This lid closes a service opening in the flat deck of a tracked vehicle. It comes off with a hex key and goes back on in the field, in rain and mud.

It lies on a steel rim 8 mm above the deck. With the rim's centre as datum, the rim has M6 threads at x 0 and ±248, y ±226, and at x ±362, y ±146. Round each thread is a lug of 8 mm radius, which is the rim's outermost part. Inside the rim lies a foam seal 707 × 435 mm outside and 684 × 412 mm inside, which the lid squeezes from 11 to 8 mm.

The lid may cover 800 × 520 mm of deck. It bears no equipment, and one person must be able to lift it. Make 80 a year.

The lid must press evenly on the foam, yet be light enough for one person. A flat 1.5 mm sheet would flex between screws that are up to 292 mm apart, so I fold a lip down all round, which stiffens the edge. In DC01 steel, laser-cut and folded, it weighs about 4.4 kg.

Outside it measures 752 × 480 mm. The lip's inner faces then pass the rim's lugs with 4.5 mm to spare, and the lip covers the rim from direct jets. It is 6.5 mm deep and ends 1.5 mm above the deck, so the lid seats on the rim and never on the deck, and water can run out. The lips stop just short of each other at the corners, which need no weld because the seal lies further in.

Ten plain 7 mm holes give the M6 screws 0.5 mm of play all round.

CAD program (CadQuery, mm):

```python
"""Hatch."""

import cadquery as cq

SKIN = 1.5  # hull sheet
HATCH_SIZE = (752, 480)
HATCH_SCREWS = [(x, s * 226) for s in (-1, 1) for x in (-248, 0, 248)] + [(s * 362, y) for s in (-1, 1) for y in (-146, 146)]
HATCH_LIP = 6.5

gap = 0.25


def channel(width, length):
    """A sheet along Y with both sides folded down, bent with an inner radius of SKIN.
    The bends stop at the corners of the flat floor, the walls short of the next wall by gap."""
    bend = length - 4 * SKIN
    low = cq.Workplane("XY", origin=(0, 0, -HATCH_LIP))
    inside = (
        low.box(width - 2 * SKIN, bend, HATCH_LIP, centered=(True, True, False))
        .edges(">Z and |Y")
        .fillet(SKIN)
    )
    walls = low.pushPoints([(s * (width - SKIN) / 2, 0) for s in (-1, 1)]).box(
        SKIN, length - 2 * SKIN - 2 * gap, HATCH_LIP - SKIN, centered=(True, True, False)
    )
    return (
        low.box(width, bend, HATCH_LIP + SKIN, centered=(True, True, False))
        .edges(">Z and |Y")
        .fillet(2 * SKIN)
        .cut(inside)
        .union(walls)
    )


width, height = HATCH_SIZE
lid = channel(width, height).union(channel(height, width).rotate((0, 0, 0), (0, 0, 1), 90))

screws = cq.Workplane("XY").pushPoints(HATCH_SCREWS).circle(7 / 2).extrude(6, both=True)

result = lid.cut(screws)
```
